- Seals an oil pan to the gear housing above it; both are machined aluminium.
- Datum: the spindle axis, x and y in mm.
- The pan's flange reaches x ±89, y -125 to 129, corners R37. The pan's inside is x ±69, y -105 to 109, corners R17.
- The housing meets it with a wall about 6 wide along that inner edge, and a boss at each fastener.
- M6 screws at (±40, -117), (±81, -65), (±81, 0), (±81, 65) and (±55, 121). Dowels of 6 mm at (81, 32) and (-81, -32) locate the pan.
- Tightened, the faces stand 1 mm apart.
- Gear oil SAE 90, level 13 mm below the joint; splashing, about 0.01 bar.
- 1,500 a year.

Oil only splashes this joint and there is hardly any pressure, so a flat gasket is enough. NBR stands mineral gear oil. I take 1.2 mm sheet: closed to 1 mm it is squeezed by 17 %.

The ring follows the flange outside and the pan's wall inside, 20 mm wide. It therefore covers the housing's narrow wall and the bosses in one piece, and nothing hangs into the pan. Between each hole and the oil 8.7 mm of rubber is left.

All twelve holes are 6.6 mm. At the dowels that is deliberate: the rubber stays clear of them, so that metal alone locates the pan, while the dowels still place the gasket for the screws.

One stroke of a steel-rule die cuts outline and holes together. That die is cheap enough for this quantity.

The part in CadQuery (millimetres):

```python
"""Pan gasket."""

import cadquery as cq

SIDES = (1, -1)
CLEAR = {4: 4.5, 5: 5.5, 6: 6.6, 8: 9, 10: 11}  # screw: clearance hole
GASKET_T = 1.2
PAN_WALL = 5
PAN_FLANGE = 15
PAN_X = 74
PAN_FRONT = -110
PAN_BACK = 114
PAN_R = 22
PAN_SCREWS = [(sx * x, y) for sx in SIDES for x, y in ((40, -117), (81, -65), (81, 0), (81, 65))]
PAN_BOLTS = [(sx * 55, 121) for sx in SIDES]  # these go right through the housing, to nuts
PAN_DOWELS = [(81, 32), (-81, -32)]


def plate(inset):
    """The pan's plan moved inward, as a plate of the gasket's thickness."""
    return (
        cq.Workplane("XY")
        .center(0, (PAN_FRONT + PAN_BACK) / 2)
        .rect(2 * (PAN_X - inset), PAN_BACK - PAN_FRONT - 2 * inset)
        .extrude(GASKET_T)
        .edges("|Z")
        .fillet(PAN_R - inset)
    )


holes = (
    cq.Workplane("XY")
    .pushPoints(PAN_SCREWS + PAN_BOLTS + PAN_DOWELS)
    .circle(CLEAR[6] / 2)
    .extrude(GASKET_T)
)

gasket = plate(-PAN_FLANGE).cut(plate(PAN_WALL)).cut(holes)

result = gasket
```
